Four cuts a turn, please, from a rotating cutter that shears meat against the perforated plate of a hand grinder.

Datum is the plate's inner face. The plate's holes lie between 12 and 30 mm radius. The drive is a 12 mm square with its corners turned to 16 mm, reaching from 1.5 to 9 mm behind the plate; a 20 mm collar at 9 mm pushes the cutter forward. The chamber around it is 64 mm across. Seen from the crank, behind, it turns clockwise at about 60 turns a minute.

The stack is pressed together with 500 N, and a jam can bring 43 N m. It should lie flat on the plate by itself and still work after losing 1 mm. Hand-washed; 20,000 a year.

The shape has tapering arms and a clearance underneath, which investment casting gives directly. Stainless 420 is then hardened, and only the lands, hub and bevels are ground.

Four arms reach 31 mm radius, past the outermost holes and 1 mm clear of the chamber. They taper from 12 to 7.5 mm wide and from 7 to 4 mm high before the bevel is ground, since bending is greatest at the hub. The leading edges are ground at 50° to the plate.

Only a 2 mm land behind each edge touches the plate. The four make about 200 mm², so 500 N gives 2.5 MPa, and more where they cross holes. Everything else is relieved by 1.5 mm, which is also the wear allowance.

The hub is 22 mm across, and its back lies 9 mm from the plate to meet the collar. Its 12.4 mm square hole is 0.4 mm loose on the drive, so the knife can tilt slightly and settle flat.

CAD program (FreeCAD, mm):

```python
"""Knife. Four narrow lands lie on the plate, and their leading edges are ground to a bevel."""

from math import radians, tan

import FreeCAD as App
import Part
from FreeCAD import Vector

KNIFE_D, KNIFE_T, KNIFE_HUB, KNIFE_SQUARE, BLADES = 62, 9, 22, 12.4, 4
BLADE_BEVEL, BLADES_AHEAD, BEVEL_START, BEVEL_STOCK = 50, 4, 11.5, 0.6
BLADE_SECTIONS = (6, 12, 7), (KNIFE_D / 2, 7.5, 4)  # place, width and height
LAND, KNIFE_RELIEF = 2, 1.5  # only a land behind each edge touches the plate
BLADE_ANGLES = [i * 360 / BLADES for i in range(BLADES)]


def outline(x, points):
    """A closed wire through (y, z) points, square to the X axis."""
    return Part.makePolygon([Vector(x, y, z) for y, z in points + points[:1]])


def around(shape):
    """A copy of the shape for each blade."""
    return [shape.rotated(Vector(0, 0, 0), Vector(0, 0, 1), angle) for angle in BLADE_ANGLES]


def knife_cross():
    """Four tapering arms on a hub with a square hole."""
    edge = -BLADES_AHEAD - BEVEL_STOCK
    sections = [
        outline(x, [
            (edge, 0),
            (edge + wide, 0),
            (edge + wide - 0.5, high),
            (edge + high / tan(radians(BLADE_BEVEL)), high),
        ])
        for x, wide, high in BLADE_SECTIONS
    ]
    disc = Part.makeCylinder(KNIFE_D / 2, KNIFE_T)
    blade = Part.makeLoft(sections, True, False).common(disc)

    knife = Part.makeCylinder(KNIFE_HUB / 2, KNIFE_T)
    for arm in around(blade):
        knife = knife.fuse(arm)
    knife = knife.removeSplitter()

    square = Part.makeBox(
        KNIFE_SQUARE, KNIFE_SQUARE, KNIFE_T, Vector(-KNIFE_SQUARE / 2, -KNIFE_SQUARE / 2, 0)
    )
    upright = [e for e in square.Edges if e.BoundBox.ZLength > KNIFE_T / 2]
    return knife.cut(square.makeFillet(1, upright))


def knife_relief():
    """The cast clearance under the hub and behind the lands."""
    front, back = -BLADES_AHEAD - 2 * BEVEL_STOCK, LAND - BLADES_AHEAD
    relief = Part.makeCylinder(KNIFE_D, 2 * KNIFE_RELIEF, Vector(0, 0, -KNIFE_RELIEF))
    land = Part.Face(outline(
        KNIFE_SQUARE / 2 + 1,
        [(front, -LAND), (back - LAND, -LAND), (back + LAND, LAND), (front, LAND)],
    )).extrude(Vector(KNIFE_D / 2, 0, 0))
    for tool in around(land):
        relief = relief.cut(tool)
    return relief


knife = knife_cross().cut(knife_relief())
wheel = Part.Face(outline(
    BEVEL_START,
    [
        (-BLADES_AHEAD, 0),
        (-BLADES_AHEAD + KNIFE_T / tan(radians(BLADE_BEVEL)), KNIFE_T),
        (-BLADES_AHEAD - 1, KNIFE_T),
        (-BLADES_AHEAD - 1, 0),
    ],
)).extrude(Vector(KNIFE_D / 2, 0, 0))
for tool in around(wheel):
    knife = knife.cut(tool)

result = knife.removeSplitter()
Part.show(result)
```
